- Joins the end of a straight tie tube squarely to the side of a cross brace in a drone's landing gear.
- Datum: the brace's axis; z runs along the tie.
- Brace: 20 mm outside diameter. An M5 screw comes through it along z, and its tip ends at z = 20.
- Tie: 20 mm outside diameter, its end at z = 22, with an M4 cross bolt at z = 37.
- The tie must not swivel about the M5 screw.
- Up to 520 N along the tie in a hard landing.
- Mud, spray and washing.
- Two per aircraft, so 600 a year.

One round piece can hold the tie in a socket and sit on the brace with a hollow end. It is turned from 25 mm 6061-T6 bar, and the hollow is then milled across the end.

The hollow has the brace's own 10 mm radius. Its lips reach 6 mm down the brace's flanks, from z = 10 to z = 4, and that stops the tie from swivelling on a single screw. The M5 thread runs through the 12 mm floor between hollow and socket, and the screw fills 10 mm of it.

The socket is 28 mm deep and 20.2 mm in bore, with a lead-in at its mouth. That leaves 13 mm beyond the cross bolt's centre and a 2.4 mm wall. In double shear, 520 N puts about 30 MPa on the M4 bolt.

The part in CadQuery (millimetres):

```python
"""Tie saddle."""

import cadquery as cq

CLEAR = {3: 3.4, 4: 4.5, 5: 5.5, 6: 6.6, 8: 8.4}  # clearance holes
LEAD_IN = 0.5
BRACE_D = 20
SLIP = 0.2
SOCKET_BOLT = 15
SADDLE_D, SADDLE_START, SADDLE_FLOOR, SADDLE_LENGTH = 25, 4, 22, 50


def socket(d, floor, mouth):
    """The inside of a tube socket as (radius, z), from its mouth in."""
    r = (d + SLIP) / 2
    return [(r + LEAD_IN, mouth), (r, mouth - LEAD_IN), (r, floor), (0, floor)]


r = SADDLE_D / 2
body = (
    cq.Workplane("XZ")
    .polyline([
        (0, SADDLE_START),
        (r, SADDLE_START),
        (r, SADDLE_LENGTH - 0.8),
        (r - 0.8, SADDLE_LENGTH),
        *socket(BRACE_D, SADDLE_FLOOR, SADDLE_LENGTH),
    ])
    .close()
    .revolve(360, (0, 0, 0), (0, 1, 0))
)
brace = cq.Workplane("YZ").circle(BRACE_D / 2).extrude(SADDLE_D, both=True)
cross_hole = (
    cq.Workplane("YZ", origin=(0, 0, SADDLE_FLOOR + SOCKET_BOLT))
    .circle(CLEAR[4] / 2)
    .extrude(r, both=True)
)
# threads are plain, at the major diameter
tapped = (
    cq.Workplane("XY", origin=(0, 0, BRACE_D / 2 - 1))
    .circle(5 / 2)
    .extrude(SADDLE_FLOOR - BRACE_D / 2 + 1)
)

result = body.cut(brace).cut(cross_hole).cut(tapped)
```
